- Two of these carry a light bar in front of a drone's battery box, one at each end. 200 a year.
- Datum: an M4 clearance hole in the box's lid, which is 1.5 mm sheet; its screw comes from behind.
- The light's axis runs level, 10 mm above the hole and 9 mm in front of the lid.
- Its end face is 14 mm to the inner side of the hole, with an M4 thread 14 mm deep on the axis.
- The light is 18 mm deep and 20 mm high, centred on the axis, with its long edges rounded to 2 mm.
- The light weighs about 0.1 kg and its aim must be adjustable by turning it about that axis.
- Expect vibration, rain, and a crew that sometimes grabs the light.
- The same piece should fit left and right.

A light of 0.1 kg would allow a thin angle, but hands will pull on it and its aim must hold. A solid block of 6061, 28 x 28 x 28 mm, is stiff and needs almost no work: square bar is sawn to length, then drilled.

One 4.5 mm hole runs through the full 28 mm width, 17 mm above the foot. An M4 x 40 bolt through it reaches 12 mm into the light and clamps the end face. Slackening it lets the light turn, which is why the block is 28 mm deep, with this hole in its middle. With the axis 9 mm in front of the lid, the back of the light would lie on the sheet, and its corners need 12.6 mm to swing past. The axis runs 14 mm in front of the lid, and the corners clear the sheet by 1.4 mm. That misses the 9 mm asked for by 5 mm, which the lead engineer has to accept, since at 9 mm this light can't be aimed.

The lid's screw enters a blind M4 thread in the back, 7 mm above the foot and 9 mm deep. The two holes are 10 mm apart in height, so they don't meet.

Both holes are centred in the block, so one piece fits either side. The front face also has a shallow milled slot, 16 x 5 mm.

The part in OpenSCAD (millimetres):

```openscad
// Light bracket. The origin is the middle of its foot, with z up and the front toward -y; the lid's hole, the datum, meets the back at (0, 14, 7).

$fn = 96;

CLEAR = 4.5;  // M4
PITCH = 0.7;  // M4
LIGHT_AXIS = 17;
BRACKET_SIZE = [28, 28, 28];  // so deep that the light's corners swing clear of the lid
BRACKET_SCREW = 7;
BRACKET_TAP = 9;
BRACKET_SLOT = [16, 5, 3, 22];  // length, width, depth, height
eps = 0.01;

// A blind tapped hole down from the origin, with its core drilled on by two pitches.
module tapped(d, pitch, depth) {
    translate([0, 0, -depth])
        cylinder(d = d, h = depth + eps);
    translate([0, 0, -depth - 2 * pitch])
        cylinder(d = d - pitch, h = depth + 2 * pitch + eps);
}

// A rectangle about the origin with rounded corners.
module rounded(size, corner) {
    offset(r = corner)
        square([size[0] - 2 * corner, size[1] - 2 * corner], center = true);
}

x = BRACKET_SIZE[0] / 2;
y = BRACKET_SIZE[1] / 2;
high = BRACKET_SIZE[2];

long = BRACKET_SLOT[0];
wide = BRACKET_SLOT[1];
deep = BRACKET_SLOT[2];
z = BRACKET_SLOT[3];

difference() {
    translate([-x, -y, 0])
        cube(BRACKET_SIZE);

    translate([0, 0, LIGHT_AXIS])
        rotate([0, 90, 0])
            cylinder(d = CLEAR, h = 2 * (x + eps), center = true);

    translate([0, y, BRACKET_SCREW])
        rotate([-90, 0, 0])
            tapped(4, PITCH, BRACKET_TAP);

    translate([0, deep - y, z])
        rotate([90, 0, 0])
            linear_extrude(deep + eps)
                rounded([long, wide], wide / 2 - 0.1);
}
```
